Each rotor of a small toy drone is driven through a right-angle gear pair by a fast little motor. The part wanted is the motor's gear.

Positions are distances from the rotor's axis, along the motor's axis, which meets it at 90°:
- Motor shaft: knurled, 1.0 mm in diameter, its end at 4.5 mm. A rib of the housing ends at 8.5 mm.
- Mating crown gear: acetal, 27 teeth, module 0.5, 20° pressure angle, teeth between radius 6.5 and 7.6. Its disc lies 3.65 mm from the motor's axis, its hub has a radius of 2 mm.
- Under that hub, on the far side of the motor's axis from the disc, stands a round boss of the housing: 3 mm in radius about the rotor's axis, its end 2.1 mm from the motor's axis.
- Reduction 27 to 11.
- Torque up to 2.3 mN·m, about 32,000 rpm under load and 46,000 rpm free.
- The gear must find its own place along the shaft during assembly, and never slip.
- Runs dry and warm beside the motor.
- 800,000 a year.

Eleven teeth follow from the ratio. So few would have weak roots, so the profile is shifted outward by 0.2 of the module. The tip radius becomes 3.3 mm and still clears the crown's disc by 0.35 mm.

Tooth load is small: 2.3 mN·m at a pitch radius of 2.75 mm is 0.84 N. Moulded PA6 carries that, and as a different plastic from the acetal crown it runs dry against it. At 800,000 a year moulding also beats cutting teeth.

The crown needs little more than 1 mm of face. The gear is 4.2 mm wide for another reason: grip on the shaft. Its bore is 0.96 mm for a 1.0 mm shaft and 3.5 mm deep. The shaft's knurl bites into it, so the hold does not hang on friction alone once the warm PA6 has relaxed.

The bore is blind. The shaft's end meets its floor, which puts the gear between 8.0 and 3.8 mm from the rotor's axis without a gauge. That leaves 0.5 mm to the rib, 1.8 mm to the crown's hub and 0.8 mm to the housing's boss under it. A small lead-in starts the press.

The model, in FreeCAD:

```python
"""Pinion."""

import math
import FreeCAD as App
import Part
from FreeCAD import Vector

PRESS = 0.04  # interference on the diameter, motor shaft in plastic
LEAD_IN = 0.3
MOTOR_SHAFT_D = 1
MOTOR_SHAFT_L = 5
MOTOR_X = -9.5
MODULE = 0.5
PINION_TEETH = 11
PRESSURE_ANGLE = 20
SHIFT = 0.2
PINION_X, PINION_W = -8, 4.2


def tan(degrees):
    return math.tan(math.radians(degrees))


def polar(radius, degrees):
    return Vector(radius * math.cos(math.radians(degrees)), radius * math.sin(math.radians(degrees)), 0)


def pilot(d, depth):
    """Hole from z = 0 up to depth with a lead-in at z = 0."""
    hole = Part.makeCylinder(d / 2, depth)
    return hole.fuse(Part.makeCone(d / 2 + LEAD_IN, d / 2, LEAD_IN))


PITCH_R = MODULE * PINION_TEETH / 2
BASE_R = PITCH_R * math.cos(math.radians(PRESSURE_ANGLE))


def half_tooth(radius):
    """Half the angle that a pinion tooth takes at that radius, in radians."""
    def involute(angle):
        return math.tan(angle) - angle

    at_pitch = (math.pi / 2 + 2 * SHIFT * tan(PRESSURE_ANGLE)) / PINION_TEETH
    return at_pitch + involute(math.radians(PRESSURE_ANGLE)) - involute(math.acos(min(BASE_R / radius, 1)))


def spline(points):
    curve = Part.BSplineCurve()
    curve.interpolate(points)
    return curve.toShape()


def make_pinion():
    """Involute, with profile shift; a tooth points to -x. The motor's shaft stops on the floor of its bore.

    z = 0 is the end toward the motor, 8.0 mm from the rotor's axis, and z runs toward that axis.
    PINION_X and MOTOR_X, the motor's front face, count from the rotor's axis, negative toward the motor.
    """
    tip, root = PITCH_R + MODULE * (0.9 + SHIFT), PITCH_R - MODULE * (1.45 - SHIFT)
    radii = [BASE_R + (tip - BASE_R) * f for f in (0, 0.15, 0.4, 0.7, 1)]
    foot = math.degrees(half_tooth(BASE_R))
    edges = []
    for k in range(PINION_TEETH):
        middle, pitch = 180 + 360 * k / PINION_TEETH, 360 / PINION_TEETH
        rising, falling = ([polar(r, middle + way * math.degrees(half_tooth(r))) for r in radii] for way in (-1, 1))
        edges.append(spline(rising))
        edges.append(Part.LineSegment(rising[-1], falling[-1]).toShape())
        edges.append(spline(falling))
        edges += Part.makePolygon([
            falling[0],
            polar(root, middle + foot + 1),
            polar(root, middle + pitch - foot - 1),
            polar(BASE_R, middle + pitch - foot),
        ]).Edges
    pinion = Part.Face(Part.Wire(edges)).extrude(Vector(0, 0, PINION_W))
    return pinion.cut(pilot(MOTOR_SHAFT_D - PRESS, MOTOR_X + MOTOR_SHAFT_L - PINION_X))


result = make_pinion()
Part.show(result)
```
